This lid closes a steering servo's gear room, steadies the output and stops it at both ends of travel. Datum: servo's underside centre, y along, z up.

- Case: 21×41, seam z 25.4, M2 screws at (±8.2, ±18.2). Its room is an 18-wide oval, centres y ±10.3, with an 18.9-wide rebate, 0.75 deep, for a 0.6 O-ring.
- Output, y −10.3: bearing 12×3 from z 26, 213 N sideways; shaft Ø6 with a 0.6 O-ring above the bearing; horn above z 30.3.
- Stop lug on a Ø17.6 wheel: radius 7.5, z 23.8–25.7, pointing to −y at mid travel. At ±95° a flank lies parallel to x, at y −8.6, pushing with 1.87 N·m.
- Gears: Ø15 at y 0.7, Ø6.6 at y 10.7, tops z 25.8.
- Their two bushes Ø3.52, flanges seated at z 26.3; pins end at z 28.6.
- Label 14.4×13.8, centred y 3.7.

Grit and splashes; keep it light. 3,000 a year.

The bearing needs a stiff, true seat, so the cover is milled from 6061-T6 and anodised.

A spigot 17.96 mm wide and 1.3 mm deep centres it in the 18 mm room and squeezes the O-ring. The bearing is pressed into an 11.99 mm seat against a shoulder. Above it, a 7 mm groove holds the shaft's O-ring under a 0.5 mm lip.

The stops are two blocks left standing when the room is milled. The lug touches about 1.13 x 1.6 mm at 6.7 mm radius, so stall gives 279 N / 1.8 mm² = about 155 MPa, below the alloy's yield of some 275 MPa. A hit at full speed is still to be tested.

A raised field, top at z 30, leaves 1 mm of roof over the blind bush holes and a flat for the label. Pockets between and beside the bushes save weight and leave roofs of 0.9 mm. The screw heads sit in corner reliefs at z 27.6.

CAD program (CadQuery, mm):

```python
"""Top cover. Carries the upper bearing, the pin bushes and the two stops; its spigot and the two gear pins locate it."""

import cadquery as cq

WIDTH, LENGTH, CORNER_R = 21, 41, 2
UPPER_SEAM = 25.4
TOP_Z = 29.3
EDGE_CHAMFER, SEAM_BREAK, LEAD_IN = 1.1, 0.12, 0.3
FIELD_W, FIELD_END, FIELD_Z, FIELD_R, FIELD_CHAMFER = 16.4, 14, 30, 2, 0.35
RING_D, RING_Z, RING_CHAMFER = 11.2, 30.3, 0.15
SCREW_X, SCREW_Y = 8.2, 18.2
RELIEF_X, RELIEF_Y, RELIEF_R = 5.9, 16, 2.1
TOP_SEAT_Z = 27.6
CASE_CLEAR = 2.2
SECOND_PINION, THIRD_WHEEL = (0.4, 14, 0.3), (0.4, 36, -0.3)
THIRD_PINION, OUTPUT_WHEEL = (0.5, 10, 0.4), (0.5, 34, -0.4)


def centres(pinion, wheel):
    return pinion[0] * (pinion[1] + wheel[1]) / 2


OUTPUT_Y = -10.3
CENTRE_Y = OUTPUT_Y + centres(THIRD_PINION, OUTPUT_WHEEL)
REAR_Y = CENTRE_Y + centres(SECOND_PINION, THIRD_WHEEL)
WELL_Z = 17.4
GEAR_GAP = 0.3
END_PLAY = 0.1
FIRST_FACE, SECOND_FACE, OUTPUT_FACE, THIRD_FACE = 0.8, 1, 3.8, 1.7
FIRST_Z = WELL_Z + 0.2
SECOND_Z = FIRST_Z + FIRST_FACE + GEAR_GAP
OUTPUT_Z = SECOND_Z + SECOND_FACE + GEAR_GAP
THIRD_Z = OUTPUT_Z + OUTPUT_FACE + GEAR_GAP
STACK_TOP = THIRD_Z + THIRD_FACE
BUSH_SEAT = 3.5
BUSH_FLANGE_T = 0.4
BUSH_FLOOR = 29
UPPER_BEARING = (6, 12, 3)
RING_GRIP = 0.01
UPPER_RELIEF_D = 10.6
RING_RELIEF = 0.2
UPPER_BEARING_Z = STACK_TOP + RING_RELIEF
SHAFT_HOLE = 6.2
SHAFT_SEAL_D = 7
SHAFT_SEAL_Z = 29.8
LUG_FLANK = 1.7
STOP_Y = OUTPUT_Y + LUG_FLANK
SPIGOT_W, SPIGOT_Z = 17.96, THIRD_Z
COVER_ROOM_W, COVER_ROOM_R, BEARING_WAY = 16.2, 0.8, 12.8
CEILING_Z = STACK_TOP + END_PLAY + BUSH_FLANGE_T
HOLLOW_X, HOLLOW_Y, HOLLOW_W, HOLLOW_L, HOLLOW_Z = 5.1, 4.7, 4.8, 16.4, 29.1  # pockets under the field
CROSS_Y, CROSS_L, CROSS_W = (CENTRE_Y + REAR_Y) / 2, 10, 4.6  # a pocket between the bushes
TAIL_Y, TAIL_L, TAIL_W, TAIL_Z = 15.4, 10, 3.6, 28.4  # and one behind them
CASE_SCREWS = [(sx * SCREW_X, sy * SCREW_Y) for sy in (-1, 1) for sx in (-1, 1)]


def level(z):
    return cq.Workplane("XY", origin=(0, 0, z))


def turned(profile):
    """A solid of revolution about z from (radius, z) corners."""
    return cq.Workplane("XZ").polyline(profile).close().revolve(360, (0, 0, 0), (0, 1, 0))


def round_ended(width, square_end, round_end, radius, bottom, top):
    """A strip along y with a half circle at its low end and two corners of the radius at the other."""
    centre = round_end + width / 2
    return (
        level(bottom)
        .moveTo(-width / 2, centre)
        .lineTo(-width / 2, square_end)
        .lineTo(width / 2, square_end)
        .lineTo(width / 2, centre)
        .threePointArc((0, round_end), (-width / 2, centre))
        .close()
        .extrude(top - bottom)
        .edges("|Z")
        .edges(">Y")
        .fillet(radius)
    )


def corner_reliefs():
    """Room for the heads of the case screws."""
    size = 4 * RELIEF_R
    return (
        level(TOP_SEAT_Z)
        .rarray(2 * RELIEF_X + size, 2 * RELIEF_Y + size, 2, 2)
        .rect(size, size)
        .extrude(TOP_Z - TOP_SEAT_Z)
        .edges("|Z")
        .fillet(RELIEF_R)
    )


def cover_room():
    """Room for the third wheel, the second pinion and the stop lug's swing; the two blocks that stay are the stops."""
    height = CEILING_Z - SPIGOT_Z
    swing = round_ended(COVER_ROOM_W, STOP_Y, OUTPUT_Y - COVER_ROOM_W / 2, COVER_ROOM_R, SPIGOT_Z, CEILING_Z)
    bearing_way = level(SPIGOT_Z).center(0, OUTPUT_Y).circle(BEARING_WAY / 2).extrude(height)
    wheels = (
        level(SPIGOT_Z)
        .center(0, (CENTRE_Y - OUTPUT_Y) / 2)
        .slot2D(-OUTPUT_Y - CENTRE_Y + COVER_ROOM_W, COVER_ROOM_W, 90)
        .extrude(height)
    )
    return swing.union(bearing_way).union(wheels)


plate = (
    level(UPPER_SEAM)
    .rect(WIDTH, LENGTH)
    .extrude(TOP_Z - UPPER_SEAM)
    .edges("|Z")
    .fillet(CORNER_R)
    .faces(">Z")
    .edges()
    .chamfer(EDGE_CHAMFER)
    .faces("<Z")
    .edges()
    .chamfer(SEAM_BREAK)
)
field = (
    round_ended(FIELD_W, FIELD_END, OUTPUT_Y - FIELD_W / 2, FIELD_R, TOP_Z, FIELD_Z)
    .faces(">Z")
    .edges()
    .chamfer(FIELD_CHAMFER)
)
ring = (
    level(FIELD_Z)
    .center(0, OUTPUT_Y)
    .circle(RING_D / 2)
    .extrude(RING_Z - FIELD_Z)
    .faces(">Z")
    .edges()
    .chamfer(RING_CHAMFER)
)
screw_holes = level(UPPER_SEAM).pushPoints(CASE_SCREWS).circle(CASE_CLEAR / 2).extrude(TOP_Z - UPPER_SEAM)
cover = plate.union(field).union(ring).cut(corner_reliefs()).cut(screw_holes)

# The gear room's shape: round about the output, and alike at the far end.
spigot = (
    level(SPIGOT_Z)
    .slot2D(-2 * OUTPUT_Y + SPIGOT_W, SPIGOT_W, 90)
    .extrude(UPPER_SEAM - SPIGOT_Z)
    .faces("<Z")
    .edges()
    .chamfer(LEAD_IN)
)
cover = cover.union(spigot).cut(cover_room())

hollows = (
    level(CEILING_Z)
    .pushPoints([(-HOLLOW_X, HOLLOW_Y), (HOLLOW_X, HOLLOW_Y)])
    .slot2D(HOLLOW_L, HOLLOW_W, 90)
    .extrude(HOLLOW_Z - CEILING_Z)
)
cross = level(CEILING_Z).center(0, CROSS_Y).slot2D(CROSS_L, CROSS_W).extrude(HOLLOW_Z - CEILING_Z)
tail = level(CEILING_Z).center(0, TAIL_Y).slot2D(TAIL_L, TAIL_W).extrude(TAIL_Z - CEILING_Z)
cover = cover.cut(hollows).cut(cross).cut(tail)

seat, shoulder = (UPPER_BEARING[1] - RING_GRIP) / 2, UPPER_BEARING_Z + UPPER_BEARING[2]
bearing_seat = turned([
    (0, CEILING_Z), (seat + LEAD_IN, CEILING_Z), (seat, CEILING_Z + LEAD_IN), (seat, shoulder), (UPPER_RELIEF_D / 2, shoulder),
    (UPPER_RELIEF_D / 2, shoulder + RING_RELIEF), (SHAFT_SEAL_D / 2, shoulder + RING_RELIEF), (SHAFT_SEAL_D / 2, SHAFT_SEAL_Z),
    (SHAFT_HOLE / 2, SHAFT_SEAL_Z), (SHAFT_HOLE / 2, RING_Z), (0, RING_Z),
])
cover = cover.cut(bearing_seat.translate((0, OUTPUT_Y, 0)))

bush_seat = turned([
    (0, CEILING_Z), (BUSH_SEAT / 2 + LEAD_IN, CEILING_Z), (BUSH_SEAT / 2, CEILING_Z + LEAD_IN),
    (BUSH_SEAT / 2, BUSH_FLOOR), (0, BUSH_FLOOR),
])
for y in (CENTRE_Y, REAR_Y):
    cover = cover.cut(bush_seat.translate((0, y, 0)))

result = cover
```
